- Joins one end of a 5 A transformer winding to an outside meter lead.
- Datum: centre of the contact face; depths are measured down from it.
- A plastic deck, split through the terminal's axis, lies 1.5 to 3.7 mm down. Its two halves close to a round hole of 6.42 mm.
- Below it, from 3.7 to 8.7 mm, two walls stand 8.2 mm apart, with crush ribs 7.92 mm apart.
- On top: M4 × 8 screw with 1.7 mm of captive washers, clamping an M4 lug or a bare wire; tightened to 1.2 Nm.
- Winding end: 1.4 mm wire, arriving from the side, soldered before the terminal meets any plastic.
- The coil's tape is 14.6 mm down at the nearest.
- 40,000 a year, indoors.

The walls want a square body and the deck wants a round neck. So I start from 8 mm square brass bar, C360 for easy machining, and turn the neck on the lathe. Tin plating helps soldering and contact.

The head is 1.4 mm thick. The neck is 6.5 mm in diameter, so the deck grips it by 0.08 mm, and 2.4 mm long, which leaves 0.1 mm above and below the deck. Round the M4 thread the neck keeps 20.6 mm² of brass; at 1.2 Nm its shear stress is about 26 MPa. The square body passes the torque to the walls.

The thread is 7.5 mm deep, for a screw that enters 6.3 mm at most. The tapping drill runs on to 8.6 mm.

A 1.6 mm cross hole, 11.3 mm down, takes the winding's end clear of the thread. The whole block is 13 mm long and stops 1.6 mm short of the coil.

The model, in build123d:

```python
"""Terminal. Origin in the middle of the contact face."""

from build123d import *

wall = 2.2
terminal_w = 8
terminal_l = 13
terminal_head = 1.4
neck_d = 6.5
terminal_play = 0.1
thread_d = 4
thread_l = 7.5
tap_drill_d = 3.3
tap_drill_l = 8.6
solder_hole_d, solder_hole_down, terminal_chamfer = 1.6, 11.3, 0.4
neck_l = wall + 2 * terminal_play
HANGING = (Align.CENTER, Align.CENTER, Align.MAX)

with BuildPart() as part:
    Box(terminal_w, terminal_w, terminal_l, align=HANGING)
    with BuildSketch(Plane.XY.offset(-terminal_head)):
        Circle(terminal_w)
        Circle(neck_d / 2, mode=Mode.SUBTRACT)
    extrude(amount=-neck_l, mode=Mode.SUBTRACT)
    Cylinder(tap_drill_d / 2, tap_drill_l, align=HANGING, mode=Mode.SUBTRACT)
    CounterSinkHole(thread_d / 2, thread_d / 2 + terminal_chamfer, depth=thread_l, counter_sink_angle=90)
    with Locations((0, 0, -solder_hole_down)):
        Cylinder(solder_hole_d / 2, terminal_w, rotation=(0, 90, 0), mode=Mode.SUBTRACT)

result = part.part
```
